One conductor brings 12 V from the car's plug to three wedge bulbs in a roof lamp. It lies on the lamp body's back under an insulating cover.

Datum: lamp centre on that back face, z toward the bulbs.
- Bulb wedges are 9.5 mm long in y and 2.1 mm thick. They stand at x 0 and ±46.1, y −9, from z 2 upward. Touch each near y −11.7, since another conductor has the other end. Pockets there are 6 × 2.8 mm, to z 9.9.
- The contacts alone keep each bulb from dropping out.
- Plug tab: 2.8 × 0.5 mm, centred at (25.25, −6.5), reaching z −9.5.
- Pegs 2 mm across stand at (0, −20), (±46.1, −20) and (17, −6.5).
- Another conductor 2.8 mm wide runs along y −1.
- Current: 1.25 A. Dew can form.
- 60,000 a year.

The bar must conduct, spring and plug in, so one strip of phosphor bronze does all three. It is 0.5 mm thick because the plug's tab is, and a progressive die cuts and folds it. Tin plating protects it from dew.

A track 3 mm wide joins the bulbs. The full 1.25 A flows in the 2.8 mm branch to the plug, at 1.25 / (2.8 × 0.5) = 0.9 A/mm², so the bar stays cool.

At each bulb two jaws 2.2 mm wide fold up and lean toward each other, with flared tips that let the wedge in. They are bent 2° further than they sit, which presses each on the wedge with roughly 3 N.

A branch at x 17 leads to the tab, which folds the other way and has a chamfered tip. The gap to the neighbouring conductor is 1.6 mm at the pad round the peg, and 2.7 mm beside the tab.

The holes at x 0 and 17 are 2.2 mm and locate the bar. Those at ±46.1 are 2.5 mm, which leaves room for the lamp body's moulding shrinkage.

The model, in CadQuery:

```python
"""Supply bar. x and y are the brief's, but z = 0 is the bar's face on the cover, 0.5 mm behind the lamp body's back."""

from math import copysign, cos, radians, sin
import cadquery as cq

BUTTON_PITCH = 42.5
STUD_HOLE = 2.2
LOOSE_HOLE = 2.5
BAR_T, TRACK, PAD = 0.5, 3, 5
FINGER_X = 3.6
JAW, JAW_W, JAW_X, JAW_Y = [(99, 1, 6.5), (-40, 1, 1.2)], 2.2, 1.05, 2.7  # grip a W2.1x9.5d wedge base
BLADE, BLADE_W, BLADE_TIP, BLADE_X, BLADE_PITCH = [(-90, 1, 8)], 2.8, 0.6, 24, 5.5  # 2.8 x 0.5 tabs to DIN 46244, without detent hole
BULB_X = BUTTON_PITCH + FINGER_X
BULB_Y = -9
EARTH_Y, SUPPLY_Y, BRANCH_X = 10, -20, 17
SUPPLY_PIN = EARTH_Y - 3 * BLADE_PITCH
BULBS = [(k * BULB_X, BULB_Y) for k in (-1, 0, 1)]


def tab(width, bends):
    """Bent strip that leaves the origin along +X, from (angle, inner radius, straight length) bends."""
    x, z, a = 0, 0, 0
    stations = [(x, z, a)]
    for angle, radius, length in bends:
        r = copysign(radius + BAR_T / 2, angle)
        for _ in range(2):  # middle and end of the arc
            b = a + radians(angle) / 2
            x, z, a = x + r * (sin(b) - sin(a)), z + r * (cos(a) - cos(b)), b
            stations.append((x, z, a))
        x, z = x + length * cos(a), z + length * sin(a)
        stations.append((x, z, a))

    h = BAR_T / 2
    left = [(x - h * sin(a), z + h * cos(a)) for x, z, a in stations]
    right = [(x + h * sin(a), z - h * cos(a)) for x, z, a in stations]
    starts = range(0, len(stations) - 1, 3)

    outline = cq.Workplane("XZ").moveTo(*left[0])
    for i in starts:
        outline = outline.threePointArc(left[i + 1], left[i + 2]).lineTo(*left[i + 3])
    outline = outline.lineTo(*right[-1])
    for i in reversed(starts):
        outline = outline.lineTo(*right[i + 2]).threePointArc(right[i + 1], right[i])
    return outline.close().extrude(width / 2, both=True)


# Narrow runs from the track to the far side of the bulb clips
neck_end = BULB_Y - (JAW_Y - JAW_W / 2)

part = (
    cq.Workplane("XY")
    .pushPoints([(0, SUPPLY_Y)])
    .rect(2 * BULB_X, TRACK)
    .extrude(BAR_T)
    .pushPoints([(BRANCH_X, (SUPPLY_Y + SUPPLY_PIN) / 2)])
    .rect(BLADE_W, SUPPLY_PIN - SUPPLY_Y)
    .extrude(BAR_T)
    .pushPoints([((BRANCH_X + BLADE_X) / 2, SUPPLY_PIN)])
    .rect(BLADE_X - BRANCH_X, BLADE_W)
    .extrude(BAR_T)
    .pushPoints([(x, (SUPPLY_Y + neck_end) / 2) for x, _ in BULBS])
    .rect(2 * JAW_X, neck_end - SUPPLY_Y)
    .extrude(BAR_T)
    .pushPoints([*((x, SUPPLY_Y) for x, _ in BULBS), (BRANCH_X, SUPPLY_PIN)])
    .rect(PAD, PAD)
    .extrude(BAR_T)
    .pushPoints([(-BULB_X, SUPPLY_Y), (BULB_X, SUPPLY_Y)])
    .circle(LOOSE_HOLE / 2)
    .cutBlind(BAR_T)
    .pushPoints([(0, SUPPLY_Y), (BRANCH_X, SUPPLY_PIN)])
    .circle(STUD_HOLE / 2)
    .cutBlind(BAR_T)
)

jaw = tab(JAW_W, JAW)
for x, y in BULBS:
    for s in (-1, 1):
        part = part.union(
            jaw.rotate((0, 0, 0), (0, 0, 1), 90 - 90 * s)
            .translate((x + s * JAW_X, y - JAW_Y, BAR_T / 2))
        )

blade = tab(BLADE_W, BLADE).edges("|X").edges("<Z").chamfer(BLADE_TIP)
part = part.union(blade.translate((BLADE_X, SUPPLY_PIN, BAR_T / 2)))

result = part
```
